- Job: hold an inductive switch on a round steel pedestal, where it sees a steel dog pass.
- The pedestal is a drum of 620 mm outside diameter with an upright axis.
- The dog's inner face runs at 337 mm radius.
- The switch is 30 mm wide, 52 mm high and 14 mm thick, and senses up to 10 mm from its front.
- Two M4 screws hold it, 16 mm apart and 12 mm below its middle. They reach 7 mm behind its back.
- Only the switch's weight and vibration load the part.
- Rain, dust and grease reach it.
- 120 a year.

A flat switch needs a flat seat on a curved drum, at the right distance from the dog. Between drum and dog there are 337 − 310 = 27 mm. The switch takes 14, and a pad of 8 mm leaves a gap of 5 mm, half the sensing range. Runout can then neither hide the dog nor let it touch.

The 8 mm also hold the screws' 7 mm of thread in two tapped M4 holes. The outline copies the switch, 30 × 52 mm with 3 mm corners, so nothing stands out to catch dirt.

Over its 30 mm width the drum falls away by only 0.4 mm at the edges, which the weld fills, so the back stays flat. The pad is laser-cut from S355, which welds to the drum.

CAD program (build123d, mm):

```python
"""Limit pad."""

import math
from build123d import *

LIMIT_SWITCH = (30, 52, 14)
LIMIT_PAD_T = 8
LIMIT_SCREWS = [(-8, -12), (8, -12)]


def polar(r, angle, centre=(0, 0)):
    return centre[0] + r * math.cos(math.radians(angle)), centre[1] + r * math.sin(math.radians(angle))


def heading(a, b):
    return math.degrees(math.atan2(b[1] - a[1], b[0] - a[0]))


def turn_at(a, b, c):
    """Degrees that a path turns to the left at b."""
    return (heading(b, c) - heading(a, b) + 180) % 360 - 180


def radius_of(point):
    return point[2] if len(point) > 2 else 0


def joined(arcs):
    """A face from (start, middle, end) arcs, with straight lines between them."""
    edges = []
    for (a, m, b), (c, _, _) in zip(arcs, arcs[1:] + arcs[:1]):
        if math.dist(a, b) > 1e-6:
            edges.append(Edge.make_three_point_arc(a, m, b))
        if math.dist(b, c) > 1e-6:
            edges.append(Edge.make_line(b, c))
    face = Face(Wire(edges))
    return face if face.normal_at().Z > 0 else -face


def outline(points):
    """A polygon of (x, y) or (x, y, corner radius)."""
    arcs = []
    for a, b, c in zip(points[-1:] + points[:-1], points, points[1:] + points[:1]):
        turn, r, way = turn_at(a, b, c), radius_of(b), heading(a, b)
        reach, side = r * math.tan(math.radians(abs(turn) / 2)), math.copysign(90, turn)
        start = polar(-reach, way, b)
        arcs.append((start, polar(r, way - side + turn / 2, polar(r, way + side, start)), polar(reach, way + turn, b)))
    return joined(arcs)


def rectangle(x0, y0, x1, y1, r=0):
    return outline([(x0, y0, r), (x1, y0, r), (x1, y1, r), (x0, y1, r)])


def centred(w, h, r=0):
    return rectangle(-w / 2, -h / 2, w / 2, h / 2, r)


def drill(points, d):
    """Through holes along Z in the part that is being built."""
    with Locations(*[(*p, 1500) for p in points]):
        Hole(d / 2, 3000)


with BuildPart() as pad:
    extrude(centred(*LIMIT_SWITCH[:2], 3), LIMIT_PAD_T)
    drill(LIMIT_SCREWS, 4)

result = pad.part
```
